- Hand lever that charges the spring of a 10 kV switch. One per switch, 120 a year.
- Datum: its pivot. Angles are from straight up, positive toward the operator, with the switch shut.
- Pivot: a 16 mm shoulder that leaves 10 mm for the lever, which lies flat on a steel post. A disc spring under the screw's head presses it there with 500 N and gives with the plate's thickness; about 6 Nm of friction hold the lever up against its own weight.
- Travel: 120°, in the positive sense. The handle starts at 110°. A fixed 10 mm pin stands at radius 50 mm, 270°.
- Rod: pinned by an M8 shoulder screw at radius 80 mm, 95°. It asks for about 540 N, by estimate.
- Hand force: at most 250 N, on a grip with an M8 stud.
- Padlock: the post has a 10.2 mm hole at radius 80 mm, 60°. It must lock the lever at both ends of its travel.
- Interlock: the earthing lever's disc, radius 95 mm, lies in the same plane with its hub 170 mm above. It may turn only when this switch is fully open: this lever's disc must block it until the lever has made its full travel, and a separate bar, moved by the blades, locks the earthing switch until they are open. While earthing is off, it shows this hub a hollow of 96 mm radius.

One flat plate can be handle, stop, lock and interlock at once, so the lever is laser-cut from 10 mm mild steel, drilled, tapped and zinc-plated.

The grip sits at 300 mm, which brings the rod's 540 N down to 540 x 80 / 300 = 144 N at the hand. The pivot's friction adds 6 / 0.3 = 20 N, which makes 164 N of the 250 N allowed. At the full 250 N, the 30 mm wide arm sees 250 x 206 / (10 x 30² / 6) = 34 MPa where it leaves the disc.

The disc has a radius of 95 mm. With the hubs 170 mm apart the two discs overlap by 20 mm, so one can turn only in a hollow of the other. This disc's hollow, 96 mm in radius, comes to face upward after the full 120°. Until then its rim keeps the earthing lever from finishing its 80°, but does not hold it still, which misses the brief: that lever turns the opposite way, so its rim follows the hollow in. With this lever at 110°, the corner of the other's hollow runs from 27° to 2° off the line of the hubs before it meets metal, which is 25° of free travel. To be blocked until the full 120°, the earthing lever must be changed to turn the same way as this one; the rims then meet within 1°. The disc answers for the lever alone: the spring throws the blades, and only the bar that they move shows that they have opened.

A curved slot 10.2 mm wide runs over the fixed pin and ends the travel both ways. Two padlock holes 120° apart meet the post's single hole, one in each end position.

The model, in OpenSCAD:

```openscad
// Main lever, with the switch shut. The pivot is the origin, x points up and y toward the operator; z = 0 is the middle of the plate.

$fn = 192;

PIN_HOLE = 10.2;
CRANK_R = 80;
ARM_T = 10;
MAIN_CRANK = 95;
LEVER_THROW = 120;
MAIN_LEVER_Y = 1130;
EARTH_LEVER_Y = 1300;
LEVER_L = 300;
DISC_R = 95;
STOP_R = 50;
MAIN_LEVER = 110;
LEVER_BORE = 16.2;
PADLOCK_R = 80;
MAIN_PADLOCK = 60;
eps = 0.1;

function polar(radius, angle, about = [0, 0]) =
    about + radius * [cos(angle), sin(angle)];

// Points from one angle up to, but not including, the other
function arc(radius, from, to, about = [0, 0], steps = 64) =
    [for (i = [0 : steps - 1]) polar(radius, from + (to - from) * i / steps, about)];

module slot_arc(radius, from, to, width) {
    polygon(concat(
        arc(radius + width / 2, from, to),
        arc(width / 2, to, to + 180, polar(radius, to)),
        arc(radius - width / 2, to, from),
        arc(width / 2, from + 180, from + 360, polar(radius, from))
    ));
}

module drill(diameter, spots) {
    for (spot = spots)
        translate(spot)
            cylinder(d = diameter, h = ARM_T + 2 * eps, center = true);
}

arm = MAIN_LEVER;
pin = MAIN_CRANK;
notch = -LEVER_THROW;
throw = LEVER_THROW;
padlock = MAIN_PADLOCK;

module profile() {
    travel = 270 - max(throw, 0);

    difference() {
        union() {
            circle(DISC_R);
            rotate(arm)
                hull() {
                    circle(d = 30);
                    translate([LEVER_L, 0]) circle(d = 30);
                }
        }
        translate(polar(EARTH_LEVER_Y - MAIN_LEVER_Y, notch))
            circle(DISC_R + 1);
        slot_arc(STOP_R, travel, travel + abs(throw), PIN_HOLE);
    }
}

difference() {
    linear_extrude(ARM_T, center = true) profile();
    drill(LEVER_BORE, [[0, 0]]);
    drill(8, [polar(CRANK_R, pin), polar(LEVER_L, arm)]);
    drill(PIN_HOLE, [polar(PADLOCK_R, padlock), polar(PADLOCK_R, padlock - throw)]);  // padlock, in either position
}
```
